Design the axle for a guide roller at the top of a lift mast. The roller must come out upward for repair, together with its axle.

Distances are from the inner face of the carrying plate:
- The plate is 25.4 mm thick, with an open-topped slot 39 mm wide. Tools reach only its outer side, where 25 mm is free.
- The roller has a 50 mm bore and is 32 mm wide. It runs on a track that lies 3 to 43 mm in from the plate, and must not rub on the plate.
- A plastic wear pad, 33.9 mm across and 10 mm thick on a 1 mm shim, is held by an M5 screw. Its face belongs at 42.5 mm.
- The roller pushes with up to 29 kN, square to the axle, against one flank of the slot.

Quantity: 600 a year. Indoors, with shock from floor joints.

A slot alone can't hold an overhung axle straight, so the stub is clamped through it. A 64 mm collar lies on the inner face and an M36 x 1.5 thread takes a thin nut outside. At 530 N m the nut pulls with about 87 kN. The roller's 29 kN acts 20 mm out, making 0.58 kN m, and the collar stays seated up to about 0.9 kN m.

The 37.9 mm spigot drops freely into the slot. The collar is 4 mm thick, which sets the roller at 4 to 36 mm, and a circlip groove follows. The end is bored 34 mm wide to a floor at 31.5 mm, so shim and pad finish at 42.5 mm.

It is round but for two flats, so I turn it from C45 bar, mill the flats and blacken it. A relief behind the thread lets the tool run out.

The flats hold the stub while the nut turns. At equal friction the collar grips only about a fifth harder than the thread drags, and thread lock can use that up, so a stub without flats may turn with the nut. They are 27 mm across and take up the last 6 mm. The nut ends at 43.4 mm, so an end at 47 mm would leave a spanner only 3.6 mm; the stub therefore runs out to 50 mm. The 18 mm nut and a 6 mm spanner fit into the free 25 mm.

The part in CadQuery (millimetres):

```python
"""Top stub."""

import cadquery as cq

RAIL_WALL = 18
ROLLER_BORE = 50
ROLLER_W = 32
STUB_COLLAR = 4
STUB_COLLAR_D = 64
STUB_L = 40.5
PAD_D = 34
PAD_SEAT = 9
TOP_SPIGOT = 38
TOP_THREAD = 36
TOP_SHANK = 50
TOP_RELIEF = (33.7, 5)
TOP_FLATS = (27, 6)  # for a spanner: across, and their length


def turned(*corners):
    """Half the section of a turned piece: corners (diameter, z) or (diameter, z, chamfer)."""
    spots, points = [cq.Vector(c[0] / 2, c[1], 0) for c in corners], []
    for k, corner in enumerate(corners):
        ends = (spots[k - 1], spots[(k + 1) % len(spots)])
        points += [spots[k] + (e - spots[k]).normalized() * corner[2] for e in ends] if len(corner) == 3 else [spots[k]]
    return cq.Workplane("XZ").polyline([(p.x, p.y) for p in points]).close()


CIRCLIP = {12: (11.5, 1, 1.3, 1.8), 20: (19, 1.2, 1.3, 2.6), 25: (23.9, 1.2, 1.3, 3), 30: (28.6, 1.5, 1.6, 3.5), 50: (47, 2, 2.15, 5.1)}  # DIN 471: groove, thickness, groove's width, back


def mast_stub(spigot, length, edge):
    """Carries a mast roller and the side pad; its spigot lies below z = 0."""
    groove, _, width, _ = CIRCLIP[ROLLER_BORE]
    d, seat, floor = ROLLER_BORE - 0.02, STUB_COLLAR + ROLLER_W, STUB_L - PAD_SEAT
    stub = turned((0, -length), (spigot - 0.1, -length, edge), (spigot - 0.1, 0), (STUB_COLLAR_D, 0), (STUB_COLLAR_D, STUB_COLLAR, 0.5),
        (d, STUB_COLLAR), (d, seat), (groove, seat), (groove, seat + width), (d, seat + width), (d, STUB_L, 0.8), (PAD_D, STUB_L, 0.4),
        (PAD_D, floor), (0, floor)).revolve(360, (0, 0, 0), (0, 1, 0))
    return stub.cut(cq.Workplane("XY", origin=(0, 0, floor)).circle(5 / 2).extrude(-11))


def make_top_stub():
    """Its nut bears straight on the carrying plate, and is tightened to 530 N m while a spanner holds the flats."""
    neck, start = TOP_RELIEF[0], -RAIL_WALL - TOP_RELIEF[1]
    shank = turned((0, -TOP_SHANK), (TOP_THREAD, -TOP_SHANK, 1.2), (TOP_THREAD, start), (neck, start), (neck, -RAIL_WALL),
        (0, -RAIL_WALL)).revolve(360, (0, 0, 0), (0, 1, 0))
    flats = (
        cq.Workplane("XY", origin=(0, 0, -TOP_SHANK))
        .rarray(1, TOP_FLATS[0] + TOP_THREAD / 2, 1, 2)
        .rect(2 * TOP_THREAD, TOP_THREAD / 2)
        .extrude(TOP_FLATS[1])
    )
    return mast_stub(TOP_SPIGOT, RAIL_WALL, 0.5).union(shank).cut(flats)


result = make_top_stub()
```
